To turn the torso of a toy robot, a small upright pinion walks round a fixed acetal gear of 80 teeth, module 0.5, shifted in by 0.35 module and thinned by 0.1 mm for backlash, whose axis is 22.5 mm away and whose teeth stand from 0 to 4 mm on our height scale. Above them a plastic tube guides it: a 6.6 mm hole up to 5.1 mm, then a bore that widens slightly from 7.4 mm; higher still the same piece carries a coil spring of 5.4 mm inside diameter that needs its seat at 11.5 mm, a clutch wheel of 4.8 mm bore that slides and turns freely between 18.5 and 21.8 mm, and a clutch dog from 21.8 mm up, which must turn with it and is held by a 2.2 mm screw from above. The clutch slips at 34 mN m; the drive is greased, and 150,000 are made a year.

The distance gives ten teeth: 22.5 mm at module 0.5 makes 90 in all. I put teeth, journal and stem in one PA6 moulding, so nothing has to be pressed together, and nylon suits the acetal gear.

The teeth measure 6.35 mm over their tips and pass the 6.6 mm hole. The wider journal above them stays in the tube, with about 0.12 mm of clearance, and its upper end is the spring's seat.

At slip the tooth force is 34/2.5 = 13.6 N. Over 3.5 mm of shared width, with a form factor of 0.3, that makes 13.6/(3.5 × 0.5 × 0.3) = 26 MPa, which nylon bears. The profile is shifted out by 0.35 module for thicker roots, as much as the gear's is shifted in, so the distance stays 22.5 mm.

The stem tapers to 4.6 mm under the dog and ends in a D-shaped key 2.7 mm long. The round part ends at 21.7 mm, 0.1 mm below the dog's underside, and the key begins there, so the dog rests on the key's end. If the round part ran on to 21.9 mm, it would stand 0.1 mm above the dog's underside, and the dog would sit askew on the step beside the key's flat.

A core from below and the screw's pilot from above leave walls of 1 mm under the teeth and 1.4 to 1.6 mm in the round stem. The journal stays 2.7 to 2.9 mm thick, so it shrinks most and may sink: measure it on the first mouldings and correct the mould there.

The model, in build123d:

```python
"""Waist pinion. Walks round the waist gear. z is the height above the floor; the brief's height 0 is z = 69.2."""

import math
from build123d import *

DRAFT, PIN_DRAFT = 0.7, 0.55
SMALL_PILOT = 1.75
HUB_TOP = 67.2
MODULE, SHIFT, BACKLASH = 0.5, 0.35, 0.1
PINION = 10
CRANK_WHEEL = 48
GAIT_PINION = 18


def polar(r, angle, start=(0, 0)):
    return (start[0] + r * math.cos(math.radians(angle)), start[1] + r * math.sin(math.radians(angle)))


WAIST_FLOOR = 87.2
DECK_Z = 73.3


def curved(*runs):
    """An outline from runs of points, each joined to the next by a line: three points are an arc, five are two arcs."""
    with BuildSketch() as s:
        with BuildLine():
            for run, after in zip(runs, runs[1:] + runs[:1]):
                for k in range(0, len(run) - 2, 2):
                    ThreePointArc(*run[k:k + 3])
                Line(run[-1], after[0])
        make_face()
    return s.sketch


def pad(sketch, z0, z1, on=Plane.XY, draft=DRAFT, mode=Mode.ADD):
    """Extrudes the sketch from z0 to z1, narrowing by the draft."""
    return extrude(on.offset(z0) * sketch, amount=abs(z1 - z0), dir=on.z_dir * math.copysign(1, z1 - z0), taper=draft, mode=mode)


def posts(d, z0, z1, spots=((0, 0),), on=Plane.XY, draft=DRAFT, mode=Mode.ADD):
    """Round posts, d across at z0, narrowing by the draft toward z1."""
    h = abs(z1 - z0)
    planes = [Plane(on.from_local_coords((x, y, z0)), on.x_dir, on.z_dir * math.copysign(1, z1 - z0)) for x, y in spots]
    add([Solid.make_cone(d / 2, d / 2 - h * math.tan(math.radians(draft)), h, p) if draft else Solid.make_cylinder(d / 2, h, p) for p in planes], mode=mode)


def holes(d, z0, z1, spots=((0, 0),), on=Plane.XY, draft=0):
    posts(d, z0, z1, spots, on, draft, Mode.SUBTRACT)


def pilots(d, z0, z1, spots=((0, 0),), on=Plane.XY):
    """Cored holes for thread-forming screws, which enter at z0."""
    holes(d + 0.06, z0, z1, spots, on, PIN_DRAFT)


def teeth(count):
    """Involute teeth, the first of them on +x."""
    shift, pitch = SHIFT if count in (PINION, GAIT_PINION, CRANK_WHEEL) else -SHIFT, MODULE * count / 2
    base, root, tip = pitch * math.cos(math.radians(20)), pitch + MODULE * (shift - 1.25), pitch + MODULE * (shift + 1)
    involute = lambda r: math.tan(a := math.acos(min(base / r, 1))) - a
    width = MODULE * (math.pi / 2 + 2 * shift * math.tan(math.radians(20))) - BACKLASH * (shift < 0)
    half = lambda r: math.degrees(width / 2 / pitch + involute(pitch) - involute(r))
    start = max(base, root)
    radii = (start, (start + tip) / 2, tip)
    runs = []
    for k in range(count):
        a = 360 * k / count
        flanks = [[polar(r, a - half(r)) for r in radii], [polar(r, a + half(r)) for r in radii[::-1]]]
        runs += [[polar(root, a - half(base))], *flanks, [polar(root, a + half(base))]] if root < base else flanks
    return curved(*runs)


GEAR_T = 2.5
GEAR_Z = HUB_TOP + 2  # where the waist gear's teeth begin
CLUTCH_Z, SPRING_Z, STEM_D = WAIST_FLOOR + 1.3, WAIST_FLOOR - 6.5, 4.6
DOG_Z = CLUTCH_Z + GEAR_T
JOURNAL_Z = DECK_Z + 1.2
JOURNAL_D = 7.4


def stem_section(play):
    return curved([polar(STEM_D / 2 + play, a) for a in (38, 180, 322)])


def clutch_stem():
    """Carries the spring and the clutch wheel, and keys the dog."""
    posts(STEM_D + 0.2, SPRING_Z, DOG_Z - 0.1, draft=PIN_DRAFT)  # ends clear of the dog's underside
    pad(stem_section(-0.05), DOG_Z - 0.1, DOG_Z + 2.6, draft=0)
    pilots(SMALL_PILOT, DOG_Z + 2.6, DOG_Z - 3.4)


with BuildPart() as p:
    pad(teeth(PINION), GEAR_Z + 0.5, JOURNAL_Z, draft=0)
    posts(JOURNAL_D, SPRING_Z, JOURNAL_Z, draft=PIN_DRAFT)
    clutch_stem()
    holes(2.1, GEAR_Z, DOG_Z - 5, draft=1)

result = p.part
```
